This part carries a ratchet hand brake lever on a vehicle's frame flange. Take the midpoint between the two mounting bolts as datum.

- Bolts: M10, 53 mm apart, with a little adjustment fore and aft.
- A 4 mm toothed sector stands upright on the centre line, square to the bolt line. It is welded on from 50.5 to 23 mm ahead of the bolts, with 4 mm fillets on both sides and round the rear end. A step on the sector butts against this part's front edge, 50.5 mm ahead.
- At the top of its swing the lever's arm strikes the same edge, 2.2 to 6.2 mm to one side of the centre line.
- Load: 42 Nm, tipping the sector's front upward.
- The flange is flat for 90 mm across and 20 mm behind the bolts.

Outdoors, in rain. 50,000 a year.

The load is bending beside a narrow weld, so thickness decides. The weld is 12 mm wide over both fillets. With two plate thicknesses counted on each side, 42 Nm gives 194 MPa in 6 mm plate and 315 MPa in 5 mm. S355 yields at 355, so I take 6 mm.

At 50,000 a year a progressive die pierces and blanks it from strip, and it is zinc plated after welding.

The slots are 11 × 14 mm, long fore and aft, with 6.5 mm of metal outside them, a little more than the thickness. That makes the plate 77 mm wide at the bolts. Ahead of them nothing needs that width, so the sides run in at 45° to a 19 mm front edge, which saves about 40 g. The edge is straight for 8 mm each side of the centre, enough for the sector's step and for the arm to land on. All corners are rounded for the die and for hands.

The part in OpenSCAD (millimetres):

```openscad
// Base, from the middle of its front edge, with x toward the rear and the sector on top. The brief's datum, midway between the bolts, is at x = 50.5.

$fn = 96;

BASE_LENGTH = 67;
BASE_WIDTH = 77;
BASE_NECK = 19;
BASE_THICK = 6;
MOUNT_X = 50.5;
MOUNT_PITCH = 53;
MOUNT_SLOT = [14, 11];  // for M10 bolts, ISO 273 medium

SIDE_R = 8;
FRONT_R = 3;
REAR_R = 12;

half = BASE_WIDTH / 2;
neck = BASE_NECK / 2;
eps = 0.01;

module slots() {
    for (y = [-1, 1] * MOUNT_PITCH / 2)
        translate([MOUNT_X, y, -eps])
            linear_extrude(BASE_THICK + 2 * eps)
                hull()
                    for (x = [-1, 1] * (MOUNT_SLOT[0] - MOUNT_SLOT[1]) / 2)
                        translate([x, 0])
                            circle(d = MOUNT_SLOT[1]);
}

// The flanks run at 45 degrees from the neck to the full width.
module outline() {
    t = tan(22.5);
    hull()
        for (s = [-1, 1]) {
            translate([FRONT_R, s * (neck - FRONT_R * t)])
                circle(r = FRONT_R);
            translate([half - neck + SIDE_R * t, s * (half - SIDE_R)])
                circle(r = SIDE_R);
            translate([BASE_LENGTH - REAR_R, s * (half - REAR_R)])
                circle(r = REAR_R);
        }
}

module base() {
    difference() {
        linear_extrude(BASE_THICK)
            outline();
        slots();
    }
}

base();
```
